- Swings a wheel pinion between forward and reverse mesh, twice in 49 s.
- Datum: the cross shaft's axis and the outer face of a 3 mm side wall. Coordinates: toward tail, up.
- Pivot bores: 19.0 mm in the side wall; 18.2 mm in a second wall, 37.4 to 39.7 mm inboard. The side wall ends 12.4 mm above the axis.
- Pinion pin: 3.4 mm tail, 17 mm long, shoulder 6 mm outboard. It moves from (−15.2, −25.8) to (−9.8, −28.4), through a 9.4 mm wide slot whose ends are the stops.
- Shaft bush: 14.4 mm, 7.5 mm long, with a 2 mm key; flange seat 4.8 mm outboard.
- A 9.6 mm spring of 0.8 mm wire pushes with 6.6 N toward the nose at (−12, 34), 5.5 mm inboard. A fork's horn behind that seat begins at −15.5. The fork swings on this part's hub, 3.7 to 36.9 mm inboard.
- Tooth load: 50 N, 18.7 mm outboard.
- Sandy water. 100,000 a year.

The tooth load hangs well outside the wall and tries to tip the part, so the pivot has to be long. My hub is 40 mm long and runs in both walls, about 37 mm apart. The 50 N then puts only some 27 N on the inner one.

Glass-filled PBT is stiff and takes up little water, and injection moulding forms everything at once. The hub tapers from 18.8 to 18.0 mm, which serves as draft and matches the bores. It is hollow for the shaft and holds the keyed bush, with about 2 mm of wall.

A 3.5 mm plate outside the wall joins hub, pin and spring. The pin's boss is 9 mm across and 17 mm long, so the whole tail is gripped. It passes through the slot and serves as the stop.

The spring's seat reaches inboard, 34 mm above the axis, where 6.6 N gives 0.22 N m. A window in the plate lets the mould form the seat's spigot without a slide.

The model, in build123d:

```python
"""Rocker. Carries the left pinion from the ring to the sun. Its long hub swings in two walls of the frame, and the cross shaft runs through it.

The origin lies on the cross shaft's axis, 0.3 mm outboard of the side wall's outer face; x points toward the tail, y up and z outboard.
Sizes whose names end in _X count outboard from the cleaner's middle."""

import math
from build123d import *

AXLE_Z = 80
DRAFT = 0.6
LEAN = math.tan(math.radians(DRAFT))
END_PLAY = 0.3
MODULE = 1
PINION = 12
SHAFT_GEAR = 24
WHEEL_CLUSTER = 36
RING = 120
SUN = 84
GEAR_Z, SHAFT_Y = 128, -34  # the cross shaft's height, and its place toward the tail from the wheel's axle
ARM = MODULE * (SHAFT_GEAR + WHEEL_CLUSTER) / 2
SIDE_X = 87
BEARING_X = 93
BUSH_D = 14.4
BUSH_FLANGE = 1.2
BUSH_KEY = (2, 0.8)
TAIL_D = 3.4
TAIL_L = 17
CAM_ARM_X = 79.8
PLATE_T = 3.5
ROCKER_X = SIDE_X + END_PLAY
ROCKER_BOSS_D = 9
PIVOT_D = 18.8
PIVOT_END_X = 47
SPRING_ARM = 34
SPRING_D = 9.6
SPRING_WIRE = 0.8
SPRING_FITTED = 24
SPIGOT_H = 2.5


def corner_angle(a, b, opposite):
    return math.degrees(math.acos((a * a + b * b - opposite * opposite) / (2 * a * b)))


def polar(centre, radius, angle):
    return centre[0] + radius * math.cos(math.radians(angle)), centre[1] + radius * math.sin(math.radians(angle))


def bearing(a, b):
    return math.degrees(math.atan2(b[1] - a[1], b[0] - a[0]))


AXLE = (0, AXLE_Z)
SHAFT = (SHAFT_Y, GEAR_Z)
FORWARD_ANGLE, REVERSE_ANGLE = (bearing(SHAFT, AXLE) - corner_angle(ARM, math.dist(SHAFT, AXLE), MODULE * teeth / 2) for teeth in (RING - PINION, SUN + PINION))


def slab(x0=-300, x1=300, y0=-300, y1=300, z0=-100, z1=500):
    return Solid.make_box(x1 - x0, y1 - y0, z1 - z0, Plane(origin=(x0, y0, z0)))


def peg(d, start, end, draft=DRAFT):
    """A round boss or hole: d across at start, and wider by its draft toward end."""
    start, end = Vector(start), Vector(end)
    length, plane = (end - start).length, Plane(start, z_dir=end - start)
    return Solid.make_cone(d / 2, d / 2 + length * math.tan(math.radians(draft)), length, plane) if draft else Solid.make_cylinder(d / 2, length, plane)


def post(d, z0, z1, at=(0, 0), draft=DRAFT):
    return peg(d, (*at, z0), (*at, z1), draft)


def rib(x0, x1, y0, y1, z0, z1, draft=DRAFT):
    """An upright wall or pocket: its size holds at z0, and it widens by its draft toward z1."""
    (x0, x1), (y0, y1) = sorted((x0, x1)), sorted((y0, y1))
    grow = abs(z1 - z0) * math.tan(math.radians(draft))
    return Solid.make_loft([Wire.make_polygon([(x0 - g, y0 - g, z), (x1 + g, y0 - g, z), (x1 + g, y1 + g, z), (x0 - g, y1 + g, z)]) for g, z in ((0, z0), (grow, z1))], ruled=True)


def turned(outline):
    """A body of revolution about z from points (radius, z)."""
    return Solid.revolve(Face(Wire.make_polygon([(r, 0, z) for r, z in outline])), 360, Axis.Z)


def pivot_d(x):
    """Diameter of the rocker's tapered hub, x mm outboard of the cleaner's middle."""
    return PIVOT_D - 2 * LEAN * (ROCKER_X - x)


def keyway():
    """Room for a bush's key; z = 0 under its flange."""
    half = BUSH_KEY[0] / 2 + 0.15
    return slab(0, BUSH_D / 2 + BUSH_KEY[1] + 0.15, -half, half, -3.3, BUSH_FLANGE)


SEAT_U, SEAT_T, SEAT_W, SPIGOT_W = SPRING_FITTED / 2, 3.5, SPRING_D + 1.4, SPRING_D - 2 * SPRING_WIRE - 1.2
ROCKER_SEAT_Z = CAM_ARM_X - ROCKER_X


def spigot_window():
    """The opening in the rocker's plate through which the mould reaches the spring's spigot."""
    return rib(-SEAT_U, 0, SPRING_ARM - SPIGOT_W / 2 - 0.3, SPRING_ARM + SPIGOT_W / 2 + 0.3, ROCKER_SEAT_Z + PLATE_T - 0.5, PLATE_T, 3)


pinion, seat = polar((0, 0), ARM, FORWARD_ANGLE), (-SEAT_U - SEAT_T / 2, SPRING_ARM)
face, boss, end, tail = (x - ROCKER_X for x in (BEARING_X - BUSH_FLANGE, BEARING_X, PIVOT_END_X, BEARING_X - TAIL_L))
with BuildPart() as rocker:
    with BuildSketch():
        Circle(PIVOT_D / 2 + 2.6)
        for tip, width in ((pinion, 13), (seat, SEAT_W + 2)):
            SlotCenterPoint((tip[0] / 2, tip[1] / 2), tip, width)
    extrude(amount=PLATE_T, taper=DRAFT)
    tip = pivot_d(PIVOT_END_X) / 2
    add(turned([(0, end), (tip - 0.5, end), (tip, end + 0.5), (PIVOT_D / 2, 0), (PIVOT_D / 2, face), (0, face)]))
    add([post(ROCKER_BOSS_D, 0, tail, pinion, -DRAFT), post(ROCKER_BOSS_D, boss, 0, pinion)])
    add(rib(-SEAT_U - SEAT_T + 0.05, -SEAT_U - 0.05, SPRING_ARM - SEAT_W / 2, SPRING_ARM + SEAT_W / 2, ROCKER_SEAT_Z, 0))  # the shift spring's seat
    with BuildSketch(Plane.XY.offset(ROCKER_SEAT_Z)):
        with Locations((-SEAT_U, SPRING_ARM)):
            RectangleRounded(2 * SPIGOT_H, SPIGOT_W, 1.5)
    extrude(amount=PLATE_T - 0.5)
    add(spigot_window(), mode=Mode.SUBTRACT)
    r = BUSH_D / 2 + 0.1
    add(turned([(0, end), (r - LEAN * (face - end), end), (r, face - 0.4), (r + 0.4, face), (0, face)]), mode=Mode.SUBTRACT)
    add([keyway().moved(Location((0, 0, face), (0, 0, -90))), post(TAIL_D - 0.04, tail, boss, pinion, 0)], mode=Mode.SUBTRACT)

result = rocker.part
```
